A mower's forward-looking camera needs a housing on the bonnet. x runs back from the front axle, z up from the lawn.

The module is sealed: a block 92 wide, 14 deep and 40 high, from z 206 to 246, on a bracket 114 wide. It fixes by M3 threads at y ±54, z 206. Its lenses stand 9 mm proud of the mounting face: a stereo pair of 15 mm at y ±32, z 224; a time-of-flight lens of 9 mm at y 7, z 239, and its lamp of 6 mm at y -7, z 240. A 1 mm clear pane must protect them.

The housing stands on a floor that rises backward at 12.5°, through z 192 at x -73, in a trough 132.6 wide. 4.2 mm screws come up through it at x -28 and 20, y ±46. A hood sits on top by four bosses ending at z 244, x -28 and 16, y ±24. Outdoors; 20,000 a year.

The camera is tallest at the front, so the housing is too. Its roof is at z 251 over the module and steps down to 244 behind it, where the hood's bosses land. The camera goes in from the open underside and is screwed to the inside of the front wall, which sets the lenses' direction.

A shallow snout stands 12 mm out from that wall. The pane is stuck to its rim, 6 mm clear of the lenses. All lenses look through one pane, so one part keeps rain and clippings off. But the pane also throws the lamp's light back at the time-of-flight lens: their edges are 6.5 mm apart, so a ray that leans only 27° would get there and falsify its distances. So an upright wall stands between them, 2 mm thick at y -0.75, from the snout's roof down to z 230 and forward to the pane. Light that comes back from the pane's outer face moves less than 2 mm sideways within the pane, so it doesn't pass over the wall's end either. The wall leaves the lamp a view of 39° to that side and the lens 46°, about what the roof leaves them upward. The hood hides any sink mark over it.

Walls are 2.5 mm. The lower edge follows the sloping floor, and four bosses inside take the floor's screws from below, so those don't show. Each side has twelve upright ribs.

PC-ABS stays stiff and true in size, which a stereo pair needs. Sun makes its ABS brittle, so it must be a black grade stabilised against UV. One slide, drawn forward, forms the snout, the wall in it and the lens holes.

The model, in CadQuery:

```python
"""Camera housing."""

import math
import cadquery as cq

THIN = 2.2  # the snout's wall
DRAFT = 1
THIN_BLEND = 1.1
ROOT = 0.8
BIG, SMALL = 4.2, 2.9  # thread-forming screws
CLEAR = {BIG: 4.6, SMALL: 3.3}
BOSS = {BIG: 8.4, SMALL: 6.2}
SIDES = (-1, 1)  # left, right
SLOPE = 12.5  # of the trough's floor
TROUGH_AT = (-172, 168)
CAMERA_SCREWS = [(-28, 46), (20, 46)]
INSERT_THICK = 2  # the trough's lining, on which the housing stands
HOUSING = [(-73, 62, 4), (30, 62, 14)]
HOUSING_TOP, HOUSING_STEP = 251, (-40, 244)
FINS, FIN_PITCH, FIN_FROM = 12, 6.5, -64
SNOUT, SNOUT_X = [(58, 211, 15), (44, 248, 11)], -85
LENSES = [(-32, 224, 15), (32, 224, 15), (7, 239, 9), (-7, 240, 6)]  # y, z, diameter: stereo pair, time-of-flight lens and its lamp
LAMP_WALL = (-1.75, 0.25, 230)  # keeps the lamp's light, thrown back by the pane, from the time-of-flight lens: y from, to at the pane; z of its lower edge
HOUSING_FOOT, HOUSING_WALL, CAMERA_FIXING = 186, 2.5, (54, 206)
HOOD_SCREWS = [(-28, 24), (16, 24)]


def tan(degrees):
    return math.tan(math.radians(degrees))


def plan(front, rear, inset=0):
    """The housing's plan between two corners (x, y, radius), moved inward by inset."""
    x0, x1, y = front[0] + inset, rear[0] - inset, front[1] - inset
    return (
        cq.Sketch()
        .polygon([(x0, -y), (x1, -y), (x1, y), (x0, y), (x0, -y)])
        .vertices("<X").fillet(front[2] - inset).reset()
        .vertices(">X").fillet(rear[2] - inset).reset()
    )


def snout_profile(inset=0):
    """The snout's front profile, moved inward by inset."""
    (y0, z0, r0), (y1, z1, r1) = SNOUT
    lean = (y0 - y1) / (z1 - z0)
    side = inset * math.hypot(1, lean)
    low, high = y0 - lean * inset - side, y1 + lean * inset - side
    z0, z1 = z0 + inset, z1 - inset
    return (
        cq.Sketch()
        .polygon([(-low, z0), (low, z0), (high, z1), (-high, z1), (-low, z0)])
        .vertices("<Y").fillet(r0 - inset).reset()
        .vertices(">Y").fillet(r1 - inset).reset()
    )


def post(at, d, z0, z1, draft=DRAFT):
    """A round of diameter d at z0, drawn to z1 and narrowing by the draft."""
    height = abs(z1 - z0)
    cone = cq.Solid.makeCone(
        d / 2, d / 2 - height * tan(draft), height,
        cq.Vector(at[0], at[1], z0), cq.Vector(0, 0, math.copysign(1, z1 - z0)),
    )
    return cq.Workplane(obj=cone)


def paired(places):
    return [(x, side * y) for x, y in places for side in SIDES]


def trough_z(x):
    return TROUGH_AT[1] + (x - TROUGH_AT[0]) * tan(SLOPE)


def trough_floor(lift):
    """All that lies under the trough's floor, raised by lift."""
    floor = cq.Plane(
        origin=(TROUGH_AT[0], 0, TROUGH_AT[1]),
        xDir=(1, 0, tan(SLOPE)),
        normal=(-tan(SLOPE), 0, 1),
    )
    return cq.Workplane(floor).workplane(offset=lift).rect(800, 400).extrude(-80)


def housing_body():
    step_x, step_z = HOUSING_STEP
    riser = [(step_x - (z - HOUSING_FOOT) * tan(DRAFT), z) for z in (step_z, 260)]
    step = (
        cq.Workplane("XZ")
        .polyline([*riser, (60, 260), (60, step_z)]).close()
        .extrude(200, both=True)
        .edges("|Y").edges("<Z").edges("<X").fillet(THIN_BLEND)
    )
    return (
        cq.Workplane("XY", origin=(0, 0, HOUSING_FOOT))
        .placeSketch(plan(*HOUSING))
        .extrude(HOUSING_TOP - HOUSING_FOOT, taper=DRAFT)
        .cut(step)
    )


def room_tier(front, rear, top):
    return (
        cq.Workplane("XY", origin=(0, 0, HOUSING_FOOT))
        .placeSketch(plan(front, rear, HOUSING_WALL))
        .extrude(top - HOUSING_WALL - HOUSING_FOOT, taper=DRAFT)
        .faces(">Z").edges().fillet(THIN_BLEND)
    )


def housing_room():
    step_x, step_z = HOUSING_STEP
    front = room_tier(HOUSING[0], (step_x, HOUSING[0][1], 4), HOUSING_TOP)
    return front.union(room_tier(*HOUSING, step_z))


def camera_holes():
    holes = [(y, z, d + 1) for y, z, d in LENSES] + [(side * CAMERA_FIXING[0], CAMERA_FIXING[1], 3.4) for side in SIDES]
    drills = cq.Workplane("YZ", origin=(SNOUT_X, 0, 0))
    for y, z, d in holes:
        drills = drills.moveTo(y, z).circle(d / 2)
    return drills.extrude(HOUSING[0][0] + 5 - SNOUT_X)


front_x, half, step_z = HOUSING[0][0], HOUSING[0][1], HOUSING_STEP[1]

# cooling fins, with blended roots
fins = (
    cq.Workplane("XY", origin=(0, 0, HOUSING_FOOT))
    .pushPoints([(FIN_FROM + k * FIN_PITCH, side * (half + 1)) for k in range(FINS) for side in SIDES])
    .rect(3, 6)
    .extrude(step_z - 5 - HOUSING_FOOT, taper=0.6)
)
fin_end = FIN_FROM + (FINS - 1) * FIN_PITCH
housing = (
    housing_body()
    .union(fins)
    .edges(
        cq.selectors.BoxSelector((FIN_FROM - 2, half - 1, HOUSING_FOOT + 1), (fin_end + 2, half - 0.1, step_z - 4))
        + cq.selectors.BoxSelector((FIN_FROM - 2, 0.1 - half, HOUSING_FOOT + 1), (fin_end + 2, 1 - half, step_z - 4))
    )
    .fillet(ROOT)
)

# snout
snout = (
    cq.Workplane("YZ", origin=(SNOUT_X, 0, 0))
    .placeSketch(snout_profile())
    .extrude(front_x + 2 - SNOUT_X)
)
depth = front_x - (SNOUT_X - 1)
pocket = (
    cq.Workplane("YZ", origin=(SNOUT_X - 1, 0, 0))
    .placeSketch(snout_profile(THIN - depth * tan(DRAFT)))
    .extrude(depth, taper=DRAFT)
)
housing = (
    housing.union(snout)
    .cut(pocket)
    .edges(cq.selectors.BoxSelector((front_x - 0.1, -57, SNOUT[0][1] - 1), (front_x + 1.5, 57, SNOUT[1][1] + 1)))
    .fillet(ROOT)
)

y0, y1, z0 = LAMP_WALL
z1 = SNOUT[1][1] - 1
length = front_x + 1 - SNOUT_X
spread = 2 * length * tan(DRAFT)
lamp_wall = (
    cq.Workplane("ZY", origin=(front_x + 1, (y0 + y1) / 2, (z0 + z1) / 2))
    .rect(z1 - z0 + spread, y1 - y0 + spread)
    .extrude(length, taper=DRAFT)
)
housing = housing.union(lamp_wall)  # thickens toward its root, so that the slide comes off

housing = housing.cut(housing_room())
for at in paired(CAMERA_SCREWS):
    housing = housing.union(post(at, BOSS[BIG], 190, step_z - 1, -0.6))
housing = housing.cut(trough_floor(INSERT_THICK))
for at in paired(CAMERA_SCREWS):
    housing = housing.cut(post(at, 0.9 * BIG, trough_z(at[0]), trough_z(at[0]) + 17, 0.55))
    housing = housing.cut(post(at, 5, step_z, trough_z(at[0]) + 16))

hood_holes = (
    cq.Workplane("XY", origin=(0, 0, step_z - 3))
    .pushPoints(paired(HOOD_SCREWS))
    .circle(CLEAR[SMALL] / 2)
    .extrude(3)
)
housing = housing.cut(camera_holes()).cut(hood_holes)

result = housing
```
